A handwheel raises a grill's cooking grate on two 3 mm wire ropes, and this shaft winds them. Measure from the outer face of the post at the wheel end.

The posts' outer faces are 976 mm apart. Each holds a bronze bush with a 20.2 mm bore and a flange 3 mm proud of the outer face. Outside the wheel-end bush sits the wheel's hub, from 3.5 to 70 mm outward, held by a 5 mm cross pin at 22 mm. Outside the far bush goes a 14 mm wide collar with 0.5 mm of play.

The ropes should fall near 73 and 903 mm inward. Guides stand 50 mm inward from each post's outer face, and the rope mustn't reach them. The stroke is 430 mm, with three turns left on the shaft at the bottom. The load is 441 N in all, and the hand, at 182 mm radius, may need 50 N. Heat and rain; 300 a year.

I let the ropes wind on the shaft itself. At 20 mm diameter the load's torque is 441 N x 11.5 mm = 5.1 Nm, or 28 N at the hand before friction. A much larger drum would spare the rope but exceed 50 N.

Bright stainless bar is used at its stock size, so nothing is turned. It is 1061 mm long: 66 mm stands out into the hub, and 19 mm past the far post for the collar.

Each rope passes through a 3.5 mm cross hole, 96 mm in from its post's outer face, and a swaged sleeve stops its end. The exit is opened to 8 mm, so the rope doesn't bend over a sharp edge. About nine turns at the top take 27 mm along the shaft and stay 13 mm clear of the guide.

If one rope takes all the load, bending is at most 30 Nm, or 60 MPa at a cross hole. Rope and pin holes are parallel, so one jig drills them all.

The model, in CadQuery:

```python
"""Shaft. Each rope leaves a cross hole by its wide mouth, and a swaged stop keeps its end on the other side."""

import cadquery as cq

PORTAL_L = 976
SHAFT_D = 20
SHAFT_L = 1061
SHAFT_END = 66
ROPE_HOLE_D = 3.5
ROPE_MOUTH_D = 8
ROPE_HOLE_Y = 392
CROSS_PIN_D = 5
CROSS_PIN_AT = 22

result = (
    cq.Workplane("XY", origin=(0, 0, SHAFT_END))
    .circle(SHAFT_D / 2)
    .extrude(-SHAFT_L)
    .copyWorkplane(cq.Workplane("XZ", origin=(0, -SHAFT_D / 2, 0)))
    .pushPoints([(0, CROSS_PIN_AT)])
    .hole(CROSS_PIN_D)
    .copyWorkplane(cq.Workplane("ZX", origin=(0, SHAFT_D / 2, -PORTAL_L / 2)))
    .rarray(2 * ROPE_HOLE_Y, 1, 2, 1)
    .cskHole(ROPE_HOLE_D, ROPE_MOUTH_D, 90)
)
```
